- Two of these hang a gripper on the servo horn that rolls it, one on each side of the gripper's flat frame.
- Datum: the horn's face and the roll axis.
- Horn: Ø20, one M3 thread for each part, 7 from the axis. The centre screw's head, Ø5.6 x 2.4, stands on the face.
- Frame: 2 thick, the roll axis in its middle plane, its edge 3.5 from the horn. Two M3 bolts through frame and both parts, 9 from the horn and 5 to each side.
- Load on each: 105 N of pull at the horn screw when the fingertips are blocked; 143 N sideways when the roll servo stalls.
- Indoor use.
- 2,000 a year.

A flat frame has to meet a round face at a right angle, so the part is a small angle: 1.5 mm 5052-H32 aluminium, laser-cut, bent once and anodised.

The centre screw's head lies where the bend would be. The bend is therefore cut through for 6.4 mm in the middle, which leaves two strips of 5.8 mm. These are the weak point. The 105 N pull acts 5.25 mm from the foot's middle and gives 105 × 5.25 / (2 × 5.8 × 1.5² / 6) = 127 MPa. That is below the yield of about 190 MPa; 1 mm sheet would reach about 300 MPa.

The foot is 18 mm wide and takes both frame bolts. The upright is rounded to 10.5 mm, close to the horn's edge. Its 3.2 mm screw hole starts only 1.4 mm above the bend's end, but there the bend is cut through, for twice the hole's width. The nearest bent metal lies to the side, 2.8 mm from the hole's edge, so bending doesn't pull the hole out of shape, and it is laser-cut with the outline.

CAD program (CadQuery, mm):

```python
"""Flange lug."""

import math

import cadquery as cq

SHEET = 2
THIN_SHEET = 1.5
M3_HOLE = 3.4
CLOSE_HOLE = 3.2
HORN_PCD = 14
ANGLE_R = 2
LUG_T, LUG_W, LUG_L, LUG_R, LUG_NOTCH = THIN_SHEET, 18, 13, 10.5, 6.4  # between horn and frame, their feet
LUG_BOLT_X, LUG_BOLT_Y, LUG_ZONE = -9, 5, 2 * LUG_T

LUG_BOLTS = [(LUG_BOLT_X, s * LUG_BOLT_Y) for s in (-1, 1)]


def quarter_bend(centre, r, t, width):
    """A right-angle bend, from the foot up to the face."""
    x, z = centre
    c = math.sqrt(0.5)
    return (
        cq.Workplane("XZ")
        .moveTo(x, z - r - t)
        .threePointArc((x + (r + t) * c, z - (r + t) * c), (x + r + t, z))
        .lineTo(x + r, z)
        .threePointArc((x + r * c, z - r * c), (x, z - r))
        .close()
        .extrude(width / 2, both=True)
    )


def lug_foot():
    return (
        cq.Workplane("XY", origin=(-LUG_L, 0, SHEET / 2))
        .box(LUG_L - LUG_ZONE, LUG_W, LUG_T, centered=(False, True, False))
        .edges("|Z and <X")
        .fillet(ANGLE_R)
        .cut(
            cq.Workplane("XY", origin=(0, 0, SHEET / 2))
            .pushPoints(LUG_BOLTS)
            .circle(M3_HOLE / 2)
            .extrude(LUG_T)
        )
    )


def lug_face():
    """The lug's upright part, seen along the roll axis."""
    foot_z = SHEET / 2 + LUG_ZONE
    side_z = math.sqrt(LUG_R**2 - (LUG_W / 2) ** 2)
    return (
        cq.Workplane("YZ", origin=(-LUG_T, 0, 0))
        .moveTo(-LUG_W / 2, foot_z)
        .lineTo(LUG_W / 2, foot_z)
        .lineTo(LUG_W / 2, side_z)
        .threePointArc((0, LUG_R), (-LUG_W / 2, side_z))
        .close()
        .moveTo(0, HORN_PCD / 2)
        .circle(CLOSE_HOLE / 2)
        .extrude(LUG_T)
    )


# the bend is cut through in the middle, for the horn's centre screw
notch = cq.Workplane("XY", origin=(-LUG_ZONE, 0, SHEET / 2)).box(
    LUG_ZONE, LUG_NOTCH, LUG_ZONE, centered=(False, True, False)
)
bend = quarter_bend((-LUG_ZONE, SHEET / 2 + LUG_ZONE), LUG_T, LUG_T, LUG_W).cut(notch)

result = lug_foot().union(bend).union(lug_face())
```
